Over the curtain rod sits a hook with two sloping rollers; this frame is its core. In mm, from the ridge where the rollers' contact lines meet: x along the rod, y rearward, z up. The lines fall at 28° to front and rear.

- Rollers: 16 × 21, starting 2.5 along each line. Pins: 2 × 28, starting at −1.3, 8 above the line.
- Lower plate: closes the frame 6 above the lines; 2.08 mm pegs at x ±9.2, y ±28.2, up to z −4.5.
- Cap: covers the top; same peg places, seats z 1, tips z −3; two posts at x ±7.2, y 0, seats z 7, with 2 mm screws from below.
- Arm: sits on top at z 11, screw at x 0, y 0, and at z −4.5, screws at x ±5.2, y 33. Its neck, 5.4 wide, enters from behind at z −10.1 to −4.3.
- Load: 24 N on each roller for years; 60 N upward by hand.
- 200,000 a year.

Both loads push upward, so the frame bears against the arm from below and the screws only locate it. A central block under the arm's seat holds the inner pin ends. Two 1.2 mm ribs tie it to the side walls.

The pins lie in slots that open downward. The rod presses them deeper into the frame, and the lower plate only keeps them in. The slots are 0.08 mm narrower than the pins, so the pins stay put during assembly.

The frame is a bent trough, 26 mm wide, with 1.8 mm walls and a 1.5 mm floor. That leaves room beside the 16.7 mm roller windows. PC-ABS is tougher than ABS for a part that is pulled by hand.

Each peg place has a hole from above and one from below, with a web between them. A notch at the rear lets the arm's neck in.

The model, in build123d:

```python
"""Hook frame."""

import math
from build123d import *

FRONT, REAR = -1, 1
SIDES = (1, -1)
DRAFT = 0.6
PRESS = 0.08  # interference of the roller pins in their slots
RIB = 1.2
PILOT_D = 1.6
CLEAR_D = 2.3
BOSS_D = 4.4
PEG_D = 2
HOOK_Z = 129.5
HOOK_W = 26
SLOPE = 28
LEG, BEND = 26.5, 10  # along to the centre of the round end; depth of the bend's centre under the V
BAND_UP = 6
FLOOR_UP = 7.5
RIM_UP = 17
DOME_UP = 23
HOOK_WALL = 1.8
ROLLER_D, ROLLER_L, ROLLER_START = 16, 21, 2.5
ROLLER_END = ROLLER_START + ROLLER_L + 0.3
PIN_D, PIN_L, PIN_START = 2, 28, -1.3
RIDGE_Y, RIDGE_TOP, BLOCK_W, BLOCK_Y, RIDGE_RIB_Y = 4.7, 11, 5.6, 29.3, 3.7  # pin seats and their ribs
HOOK_PEGS = [(s * 9.2, w * 28.2) for w in (FRONT, REAR) for s in SIDES]
HOOK_BOSS_TOP, PEG_WEB_TOP, PEG_WEB_UNDER, PEG_GRIP = 1, -3.2, -4.3, 2.7
ARM_SCREWS, TIP_SCREW = [(s * 5.2, 33) for s in SIDES], (0, 0)
CAP_SCREWS = [(s * 7.2, 0) for s in SIDES]
CAP_POST_Z = 7
ARM_W = 5.4
ARM_Y1 = 47.5
ARM_SEAT_Z = 119.4
EAR_Y1 = 36.3
EAR_Z0 = 125


def tan(degrees):
    return math.tan(math.radians(degrees))


def span(u0, u1, v0, v1, mode=Mode.ADD):
    """A rectangle between two pairs of limits, in the open sketch."""
    with Locations(((u0 + u1) / 2, (v0 + v1) / 2)):
        Rectangle(abs(u1 - u0), abs(v1 - v0), mode=mode)


def rounds(plane, places, d, length, taper=0, mode=Mode.ADD):
    """Bosses, pegs or holes that start on the plane, in the open part; they narrow by taper."""
    with BuildSketch(plane) as circles:
        with Locations(*places):
            Circle(d / 2)
    extrude(circles.sketch, amount=length, taper=taper, mode=mode)


def pilots(plane, places, depth):
    """Drafted pilot holes for the thread-forming screws, in the open part."""
    rounds(plane, places, PILOT_D + depth * tan(DRAFT), depth, DRAFT, Mode.SUBTRACT)


def ribs(plane, limits, length, taper=0, mode=Mode.ADD):
    """Ribs or pockets (u0, u1, v0, v1) that start on the plane, in the open part; they narrow by taper."""
    for limit in limits:
        with BuildSketch(plane) as outline:
            span(*limit)
        extrude(outline.sketch, amount=length, taper=taper, mode=mode)


def on_leg(along, up, way=REAR):
    """(y, z) of a point on the hook's front or rear leg."""
    sin, cos = math.sin(math.radians(SLOPE)), math.cos(math.radians(SLOPE))
    return way * (along * cos + up * sin), up * cos - along * sin


def down(z):
    return Plane((0, 0, z), x_dir=(-1, 0, 0), z_dir=(0, 0, -1))


def leg_plane(along, up=0, way=REAR):
    """The plane across a leg; it looks down the leg, and its y is up."""
    return Plane((0, *on_leg(along, up, way)), x_dir=(-way, 0, 0), z_dir=(0, *on_leg(1, 0, way)))


def bent(half):
    """Half a section (x, up), carried over the hook's ridge, down both legs and round their ends."""
    start = BEND * tan(SLOPE)
    whole = leg_plane(start) * (half + half.mirror(Plane.YZ))
    with BuildPart() as hook:
        extrude(whole, amount=LEG - start, dir=(0, *on_leg(1, 0)))
        revolve(leg_plane(LEG) * half, Axis((0, *on_leg(LEG, 0)), (0, *on_leg(0, -1))), 180)
        mirror(about=Plane.XZ)
        revolve(whole, Axis((0, *on_leg(start, -BEND)), (1, 0, 0)), 2 * SLOPE)
    return hook.part


def pin_slots():
    """Slots that open downward, so that the rod presses the roller pins into the frame."""
    r, start, axis = (PIN_D - PRESS) / 2, PIN_START - 0.05, ROLLER_D / 2
    end = on_leg(PIN_START + PIN_L, axis + PIN_D / 2)[0]
    with BuildPart() as slots:
        with BuildSketch(leg_plane(start, axis)):
            Circle(r)
            span(-r, r, BAND_UP - axis - 3, 0)
        extrude(amount=PIN_L + 3)
        ribs(Plane.XY.offset(-20), [(-2, 2, 0, end)], 40, mode=Mode.INTERSECT)
        mirror(about=Plane.XZ)
    return slots.part


def roller_windows():
    """The openings in the frame's floor, and the faces of the pin seats beside the rollers' ends."""
    with BuildPart() as windows:
        for half, up in ((ROLLER_D / 2 + 0.35, FLOOR_UP + 1), (BLOCK_W / 2 + 1, DOME_UP)):
            with BuildSketch(Plane.YZ):
                Polygon((RIDGE_Y, 0), on_leg(ROLLER_END, 0), on_leg(ROLLER_END, up), (RIDGE_Y, on_leg(0, up)[1]), align=None)
            extrude(amount=half, both=True)
        mirror(about=Plane.XZ)
    return windows.part


def arm_notch():
    with BuildPart() as notch:
        ribs(Plane.XY.offset(ARM_SEAT_Z - 0.4 - HOOK_Z), [(-ARM_W / 2 - 0.25, ARM_W / 2 + 0.25, EAR_Y1 - 0.3, ARM_Y1)], 12, -DRAFT)
    return notch.part


half = HOOK_W / 2
with BuildSketch() as section:
    Polygon((0, BAND_UP), (half - 0.2, BAND_UP), (half, RIM_UP), (half - HOOK_WALL, RIM_UP), (half - HOOK_WALL - 0.15, FLOOR_UP), (0, FLOOR_UP), align=None)
    fillet(section.vertices().sort_by(Axis.X)[-1], 0.9)
with BuildSketch() as inside:
    span(0, half - HOOK_WALL / 2, BAND_UP + 0.5, DOME_UP)
# Pin seats, bosses and the ribs that tie them
with BuildPart() as fittings:
    ribs(down(RIDGE_TOP), [(-BLOCK_W / 2, BLOCK_W / 2, -RIDGE_Y + 0.2, RIDGE_Y - 0.2)], 10, -DRAFT)
    ribs(down(RIDGE_TOP - 0.5), [(-half, half, y - RIB / 2, y + RIB / 2) for y in (RIDGE_RIB_Y, -RIDGE_RIB_Y)], 9, -DRAFT)
    rounds(down(CAP_POST_Z), CAP_SCREWS, BOSS_D + 0.6, 4, -DRAFT)
    for way in (FRONT, REAR):
        with BuildPart(mode=Mode.PRIVATE) as block:
            ribs(down(2), [(-BLOCK_W / 2, BLOCK_W / 2, way * 18, way * BLOCK_Y)], 14, -DRAFT)
            ribs(leg_plane(ROLLER_END - 1, 0, way), [(-half, half, 0, ROLLER_D / 2 + 2.8)], 15, mode=Mode.INTERSECT)
        add(block.part)
    rounds(down(HOOK_BOSS_TOP), HOOK_PEGS, BOSS_D, 14, -DRAFT)
    rounds(down(EAR_Z0 - HOOK_Z), ARM_SCREWS, BOSS_D, 8, -DRAFT)
    for (x0, y0), (x1, y1) in zip(ARM_SCREWS, HOOK_PEGS[2:]):
        with BuildSketch(down(EAR_Z0 - HOOK_Z - 0.2)):
            SlotCenterPoint(((x0 + x1) / 2, (y0 + y1) / 2), (x1, y1), 2)
        extrude(amount=8, taper=-DRAFT)
    add(bent(inside.sketch), mode=Mode.INTERSECT)
with BuildPart() as frame:
    add(bent(section.sketch))
    add(fittings.part)
    add(roller_windows(), mode=Mode.SUBTRACT)
    add(pin_slots(), mode=Mode.SUBTRACT)
    add(arm_notch(), mode=Mode.SUBTRACT)
    rounds(down(HOOK_BOSS_TOP), HOOK_PEGS, PEG_D, HOOK_BOSS_TOP - PEG_WEB_TOP, DRAFT, Mode.SUBTRACT)
    rounds(down(PEG_WEB_UNDER), HOOK_PEGS, PEG_D, PEG_GRIP, mode=Mode.SUBTRACT)
    rounds(down(PEG_WEB_UNDER - PEG_GRIP), HOOK_PEGS, PEG_D, 3, -6, Mode.SUBTRACT)
    pilots(down(EAR_Z0 - HOOK_Z), ARM_SCREWS, 4.6)
    pilots(down(RIDGE_TOP), [TIP_SCREW], 4.6)
    rounds(down(CAP_POST_Z), CAP_SCREWS, CLEAR_D, 4, mode=Mode.SUBTRACT)

result = frame.part
```
